A wire twists a display figure's hand one way, by 70°; this spring brings it back. Datum: wrist shaft axis, lengths measured from the face of the wire's drum.

- The drum's hub, 10 mm in diameter, runs through the spring. The free length beside the drum is 12 mm.
- Fixed end: a 1.3 mm hole, 8.5 from the drum's face, running square to the shaft and 6.2 beside its axis. Its mouth is 14 from the shaft, measured along the hole.
- Moving end: a 2 mm pin on the drum, parallel to the shaft, 7.6 beside the axis and 4.5 toward the side opposite that hole. It stands out 5 mm. This is its place with the hand 45° into its stroke.
- Torque: at least 0.03 N m when the hand is back, at most 0.1 N m when fully twisted.
- About 3,000 strokes a day.
- 12 a year.

A torsion spring fits round the hub and acts on the drum directly. I coil it from 0.8 mm spring steel: as fitted, it has seven turns at 12.4 mm mean diameter.

Its rate is 200,000 × 0.8⁴ / (64 × 12.4 × 7) = 14.7 N mm per radian. Wound up by 150° at fitting, it gives 0.039 N m, and after the 70° stroke 0.057 N m. Both lie inside the limits. The wire then sees about 1,130 MPa, roughly half the strength of good spring wire; its life is to be tested.

The program draws the spring's free shape. Coiled to the shape that it has with the hand 45° into its stroke, it would only touch the pin there, and give nothing with the hand back, where 0.03 N m is needed. So the pin's leg is drawn 150 + 45 = 195° further back: 6.46 turns at 13.4 mm mean diameter. The length of wire in the coil, and so the rate, stays the same.

Winding tightens that coil to about 11.5 mm inside at full twist, so it still clears the 10 mm hub by 0.7 mm all round. A pitch of 1 mm leaves gaps for the extra part-turn, and the coil stays under 8 mm long.

One straight leg, 19 mm long, enters the fixed hole by 5 mm. The other, 9 mm long, lies against the drum's pin. Neither needs a hook.

The part in FreeCAD (millimetres):

```python
"""Wrist spring in its free shape, to which it is coiled.

The z axis is the wrist shaft's; the drum's face is at z = -44.
"""

import FreeCAD as App
import Part
from FreeCAD import Vector

COIL_R = 6.2  # as fitted, with the hand 45° into its stroke
COIL_WIRE = 0.8
COIL_TURNS = 7  # as fitted, likewise
COIL_PITCH = 1
COIL_Z = -52.5
COIL_LEGS = (19, 9)
COIL_WIND = 150 + 45  # degrees from the free shape to the fitted one
FREE_TURNS = COIL_TURNS - COIL_WIND / 360
FREE_R = COIL_R * COIL_TURNS / FREE_TURNS  # for the same length of wire

turns = []
for k in range(COIL_TURNS):  # the last is a part-turn
    turn = Part.makeHelix(COIL_PITCH, COIL_PITCH * min(FREE_TURNS - k, 1), FREE_R)
    turn.translate(Vector(0, 0, COIL_Z + k * COIL_PITCH))
    turns += turn.Edges

start = Vector(FREE_R, 0, COIL_Z)
foot = Part.makeLine(start - Vector(0, COIL_LEGS[0], 0), start)

unwind = App.Rotation(Vector(0, 0, 1), -COIL_WIND)
end = turns[-1].Vertexes[-1].Point
leg = Part.makeLine(end, end + unwind.multVec(Vector(0, COIL_LEGS[1], 0)))

wire = Part.Wire([foot] + turns + [leg])
section = Part.Wire(Part.makeCircle(COIL_WIRE / 2, start - Vector(0, COIL_LEGS[0], 0), Vector(0, 1, 0)))
spring = wire.makePipeShell([section], True, True)

result = spring
Part.show(result)
```
